Please design the outer ring of a gimbal motor's rotor. It holds the magnets and closes their magnetic circuit. It is also the visible outside of the motor.

Take the edge next to the fixed base as zero. The base is 90 mm across and ends 0.7 mm before that edge. Forty-two magnets with alternating poles, each 4.5 mm wide, lie inside the ring from 1.3 to 16.3 mm, with their outer faces on 86.34 mm diameter. The field at them is about 1.03 T. From 16.3 to 22.3 mm an aluminium end plate, 88.15 mm across, fits into the ring and carries it.

The motor may be 100 mm across at most, and its mass is limited. The ring passes on up to 4.11 N m at no more than 534 rpm. Use is dry and sheltered, with parts up to 80 °C. We need 1,500 rings a year.

Flux has to pass from each magnet to its neighbours, so the ring must be magnetic: S235 mild steel. Half a magnet's flux goes each way. With a 1.8 mm wall that makes 4.5 / 2 x 1.03 / 1.8 = 1.3 T, which mild steel carries without saturating. More wall would only add mass at the largest radius.

That wall gives a 90 mm outside, level with the base, and an 86.4 mm land that leaves 0.03 mm behind the magnets for glue. The land runs from 1 to 16.3 mm, so the full wall backs the whole magnet.

At the output end the bore opens to 88.2 mm for 6 mm. The step stops the end plate, and 0.05 mm of play takes adhesive. The first 1 mm at the base end has the same bore.

I turn it from tube, which wastes far less steel than bar. Outside, land and seat come from one chucking, so they run true. Black paint protects the outside.

The model, in build123d:

```python
"""Rotor ring."""

import math
from build123d import *

MOTOR_D = 90
RIM_L = 31  # from the base face to the far edge of the rotor ring
BREAK = 0.2  # broken edge
LEAD_IN = 0.3
BASE_T = 8
COLLAR_T = 2
RIM_GAP = 0.7
RING_ID, RING_SEAT_D = 86.4, 88.2
MAGNET_L = 15
STACK_Z = BASE_T + COLLAR_T
RING_Z = BASE_T + RIM_GAP
PLATE_Z = STACK_Z + MAGNET_L
RING_L = RIM_L - RING_Z
LAND_FROM, LAND_TO = STACK_Z - RING_Z - LEAD_IN, PLATE_Z - RING_Z  # the magnets' land in the ring
UP = (Align.CENTER, Align.CENTER, Align.MIN)


def rims(part, *places):
    """The round edges about the axis, each given as (diameter, z)."""
    return [e for e in part.edges().filter_by(GeomType.CIRCLE) if math.hypot(e.arc_center.X, e.arc_center.Y) < 1e-3
            and any(abs(2 * e.radius - d) < 1e-3 and abs(e.arc_center.Z - z) < 1e-3 for d, z in places)]


with BuildPart() as ring:
    Cylinder(MOTOR_D / 2, RING_L, align=UP)
    Hole(RING_ID / 2)
    Cylinder(RING_SEAT_D / 2, LAND_FROM, align=UP, mode=Mode.SUBTRACT)
    with Locations((0, 0, LAND_TO)):
        Cylinder(RING_SEAT_D / 2, RING_L, align=UP, mode=Mode.SUBTRACT)  # seat for the end plate
    chamfer(rims(ring, (MOTOR_D, 0), (MOTOR_D, RING_L)), BREAK)
    chamfer(rims(ring, (RING_ID, LAND_FROM), (RING_SEAT_D, RING_L)), LEAD_IN)

result = ring.part
```
